Each of five servo motors on a robot has two plugs side by side, and the joint between plug and motor must be kept free of wood dust. Design the cover that goes over both sockets, 7,500 a year.

Take the middle of the cover on the motor's flat as datum. The power plug is 25 mm across, centred at -10 mm along the motor; the resolver plug is 15 mm, at +15. Each has a rubber collar that grips a 3 mm wall whose outer face is 22 mm above the motor. Two M5 threads lie on the same line at ±36.5. The flat is only 54 mm wide on the smaller motors. The cables tug on the plugs as the arm moves. Plugs are pulled and refitted in repairs.

A small closed hood, wanted 7,500 times a year, suits die casting: A380 fills thin walls and needs almost no machining. It is cast through a gate at the flange's edge; the holes are drilled afterwards, then it is tumbled and powder-coated.

The flange is 84 × 50 mm and 3 thick, so it stays on the narrow flat and reaches both M5 screws. From it a hood of 62 × 44 mm rises to 22 mm, where the plugs' collars need their wall. That top is 3 mm thick and the sides are about 2.7. The hood has 4° of draft inside and out, and rounded upper edges.

The two plug holes, 25 and 15 mm, leave a 5 mm bridge between them. The collars seal in these holes and pass part of a cable's tug to the cover, and so to its two screws.

The cover goes on with a bead of sealing compound right round under the flange, inside the two screw holes, where the land is 5 mm wide. Without it the cast face, held by two screws 73 mm apart, can stand off the motor by a tenth of a millimetre or two, and fine wood dust gets in. The bead is renewed whenever the cover comes off.

The model, in build123d:

```python
"""Gland cover."""

import math
from typing import NamedTuple
from build123d import *

X, Y, Z, ORIGIN = Vector(1, 0, 0), Vector(0, 1, 0), Vector(0, 0, 1), Vector()
G_EIGHTH, G_QUARTER = 9.73, 13.16
PITCH = {3: 0.5, 4: 0.7, 5: 0.8, 6: 1, 8: 1.25, 10: 1.5, 12: 1.75, 16: 2, 20: 2.5, 24: 3, G_EIGHTH: 0.907, G_QUARTER: 1.337}  # ISO 261, ISO 228
CLEARANCE = {3: 3.4, 4: 4.5, 5: 5.5, 6: 6.6, 8: 9, 10: 11, 12: 13.5, 16: 17.5, 20: 22, 24: 26}  # ISO 273
CAP_HEAD = {3: (5.5, 2.5), 4: (7, 3), 5: (8.5, 4), 6: (10, 5), 8: (13, 6), 10: (16, 8), 12: (18, 10), 16: (24, 14)}  # ISO 4762: head, key


def point(axis, height, u=0, v=0):
    """The point at a height along X, Y or Z; u and v are its other two coordinates, in x, y, z order."""
    return Vector(height, u, v) if axis == X else Vector(u, height, v) if axis == Y else Vector(u, v, height)


def grid(us, vs):
    return [(u, v) for u in us for v in vs]


def oblong(u0, u1, v0, v1, r):
    return [(u1 - r, v0 + r, r), (u1 - r, v1 - r, r), (u0 + r, v1 - r, r), (u0 + r, v0 + r, r)]


def centred(width, height, r, centre=(0, 0)):
    return oblong(centre[0] - width / 2, centre[0] + width / 2, centre[1] - height / 2, centre[1] + height / 2, r)


def grown(circles, by):
    return [(u, v, r + by) for u, v, r in circles]


def on(axis, height, spots=((0, 0),)):
    return [point(axis, height, *spot) for spot in spots]


class Holes(NamedTuple):
    """Like holes that open toward out. Kinds: drill, flat (counterbore, spot face), ream, tap."""
    at: list
    out: Vector
    d: float
    depth: float
    kind: str = "drill"


class Screws(NamedTuple):
    """Like screws: where they cross the joint face, the way to their heads, and the thickness that they clamp."""
    at: list
    out: Vector
    size: int
    length: float
    grip: float

    def heads(self, above=0):
        return [p + self.out * (self.grip + above) for p in self.at]

    def clear(self):
        return Holes(self.heads(), self.out, CLEARANCE[self.size], self.grip + 1)

    def spot(self, depth, d=0):
        return Holes(self.heads(depth), self.out, d or CAP_HEAD[self.size][0] + 2, depth, "flat")

    def tapped(self, through=0):
        return Holes(self.at, self.out, self.size, (through or self.length - self.grip) + 2 * PITCH[self.size], "tap")

    def moved(self, place):
        return self._replace(at=[(place * Pos(p)).position for p in self.at], out=way(place, self.out))


def way(place, direction):
    return (place * Pos(direction)).position - place.position


def facing(at, out, across=None):
    """The place whose z points along out and whose x points across."""
    return Plane(origin=at, x_dir=across, z_dir=out).location


class Plug(NamedTuple):
    """A motor's plug: its place along the gland cover, its diameter, and how deep its socket lies in the motor."""
    x: float
    d: float
    sunk: float


DIE_WALL = 3
GLAND_FLANGE, GLAND_HOOD, GLAND_HEIGHT = centred(84, 50, 8), centred(62, 44, 10), 22
PLUGS = {"power": Plug(-10, 25, 14), "resolver": Plug(15, 15, 9)}  # M23 and M12
GLAND_SCREWS = Screws(on(Z, 0, grid((-36.5, 36.5), (0,))), Z, 5, 12, DIE_WALL)
CUT = Mode.SUBTRACT


def outline(circles, axis=Z, height=0):
    """The face inside the circles and their tangents."""
    normals = [math.atan2(b[1] - a[1], b[0] - a[0]) - math.acos((a[2] - b[2]) / math.dist(a[:2], b[:2])) for a, b in zip(circles, circles[1:] + circles[:1])]
    rim = lambda c, angle: point(axis, height, c[0] + c[2] * math.cos(angle), c[1] + c[2] * math.sin(angle))
    edges = []
    for k, circle in enumerate(circles):
        start, end = normals[k - 1], normals[k]
        sweep = (end - start) % math.tau - (math.tau if circle[2] < 0 else 0)
        edges += [Edge.make_three_point_arc(rim(circle, start), rim(circle, start + sweep / 2), rim(circle, end)), Edge.make_line(rim(circle, end), rim(circles[(k + 1) % len(circles)], end))]
    return Face(Wire(edges))


def polygon(corners):
    """The face inside corners (u, v) or (u, v, fillet)."""
    face = Face(Wire.make_polygon([corner[:2] for corner in corners]))
    for corner in corners:
        if len(corner) == 3:
            face = face.fillet_2d(corner[2], [face.vertices().sort_by_distance((*corner[:2], 0))[0]])
    return face


def extruded(circles, axis, start, end, draft=0, edge=0, both=False, place=Location(), mode=Mode.ADD):
    """The outline from start to end, narrowing by the draft, with the far edge (or both) rounded."""
    face, along = outline(circles, axis, start), axis * (end - start)
    if draft:
        solid = Solid.make_loft([face.outer_wire(), outline(grown(circles, -along.length * math.tan(math.radians(draft))), axis, end).outer_wire()], ruled=True)
    else:
        solid = Solid.extrude(face, along)
    if edge:
        ends = solid.edges().group_by(Axis(ORIGIN, along))
        solid = solid.fillet(edge, ends[-1] + ends[0] if both else ends[-1])
    add(place * solid, mode=mode)


def pilot_hole(holes):
    """The drill that goes first: its diameter, and its depth to the shoulder."""
    if holes.kind == "tap":
        return round(holes.d - PITCH[holes.d] + 0.01, 1), holes.depth + 2 * PITCH[holes.d]
    return (holes.d - 0.3, holes.depth + 0.2) if holes.kind == "ream" else (holes.d, holes.depth)


def drilled(*patterns):
    tools = []
    for holes in patterns:
        d, depth = pilot_hole(holes)
        wide = [(holes.d / 2, 0), (holes.d / 2, -holes.depth), (d / 2, -holes.depth)] if d < holes.d else [(d / 2, 0)]
        tip = depth + (0 if holes.kind == "flat" else 0.3 * d)
        tool = Solid.revolve(Plane.XZ * polygon([(0, 0), *wide, (d / 2, -depth), (0, -tip)]), 360, Axis.Z)
        tools += [facing(p, holes.out) * tool for p in holes.at]
    if tools:
        add(tools, mode=CUT)


GLAND_HOLES = [*[Holes([Vector(plug.x, 0, GLAND_HEIGHT)], Z, plug.d, DIE_WALL + 1) for plug in PLUGS.values()], GLAND_SCREWS.clear()]
holes = True

# The flange goes on the motor with a bead of sealing compound right round, inside the screw holes.
with BuildPart() as cover:
    extruded(GLAND_FLANGE, Z, 0, DIE_WALL, draft=3)
    extruded(GLAND_HOOD, Z, DIE_WALL, GLAND_HEIGHT, draft=4, edge=6)
    extruded(grown(GLAND_HOOD, -2.5), Z, 0, GLAND_HEIGHT - DIE_WALL, draft=4, edge=3.5, mode=CUT)
    if holes:
        drilled(*GLAND_HOLES)

result = cover.part
```
